- Holds an optical encoder's glass disc and a small ring magnet on the tail of a motor shaft.
- Datum: the hub's contact face on a shim, 8 across, at the shaft's end. Plus points away from the motor.
- Shaft tail: 10 mm, M3 thread in its centre; an M3 × 8 cap screw clamps the hub.
- Disc: 40 outside, 16.2 bore, 1 thick, front face at +4. It is shifted under a microscope until it runs true within 0.005, then glued.
- Magnet: 13 × 7 × 2, magnetised across, read by a sensor behind it; its field must not be shunted.
- Surroundings: an 18 mm hole round the hub below -3.5, the rear bearing at -12, a circuit board at +7.5.
- Speed 2000 rpm; 12,000 a year.

Everything here depends on one axis, so the hub is turned from bar in 6061-T6, which is also non-magnetic and leaves the ring magnet's field alone.

The bore is 10.01 mm and guides the hub on about 5.5 mm of the tail's length, so the hub sits straight and hardly shifts when the screw is tightened. The sleeve outside it is 16 mm, which passes the 18 mm hole with 1 mm a side.

A flange 24 mm across and 1.5 thick gives the disc a glued seat at +4. The 16 mm spigot above it leaves 0.1 mm a side in the disc's bore, and that is the room for centring under the microscope.

The end at +5.5 has a 13.2 mm pocket, 2 deep, for the magnet. Below it a 7 mm well takes the screw's head, which bears on a 2 mm web and ends 0.5 mm below the hub's face.

CAD program (CadQuery, mm):

```python
"""Disc hub. z = 0 bears on the shim at the end of the shaft's tail."""

import cadquery as cq

LEAD = 0.5                               # lead-in chamfer
CLEAR = {3: 3.4, 4: 4.5, 5: 5.5}         # clearance holes by thread
TAIL_D = 10
TAIL_END_AT = 183.5
HUB_D, HUB_SLEEVE, HUB_WEB, HUB_FLANGE_D, HUB_FLANGE_T, HUB_PLAY = 16, 7, 2, 24, 1.5, 0.01
DISC_AT = 188
DISC_T = 1
SHIM = (8, 4, 0.5)
HUB_AT = TAIL_END_AT + SHIM[2]
HUB_END = DISC_AT + DISC_T + LEAD - HUB_AT
COUNT_MAGNET, GLUE_PLAY = (13, 7, 2), 0.2


bore, r, ledge = (TAIL_D + HUB_PLAY) / 2, HUB_D / 2, DISC_AT - HUB_AT
pocket, well = (COUNT_MAGNET[0] + GLUE_PLAY) / 2, COUNT_MAGNET[1] / 2

result = (
    cq.Workplane("XZ")
    .polyline([
        (CLEAR[3] / 2, 0), (bore, 0), (bore, LEAD - HUB_SLEEVE), (bore + LEAD, -HUB_SLEEVE),
        (r, -HUB_SLEEVE), (r, ledge - HUB_FLANGE_T), (HUB_FLANGE_D / 2, ledge - HUB_FLANGE_T),
        (HUB_FLANGE_D / 2, ledge), (r, ledge), (r, HUB_END - 0.3), (r - 0.3, HUB_END),
        (pocket, HUB_END), (pocket, HUB_END - COUNT_MAGNET[2]),
        (well, HUB_END - COUNT_MAGNET[2]), (well, HUB_WEB), (CLEAR[3] / 2, HUB_WEB),
    ])
    .close()
    .revolve(360, (0, 0), (0, 1))
)
```
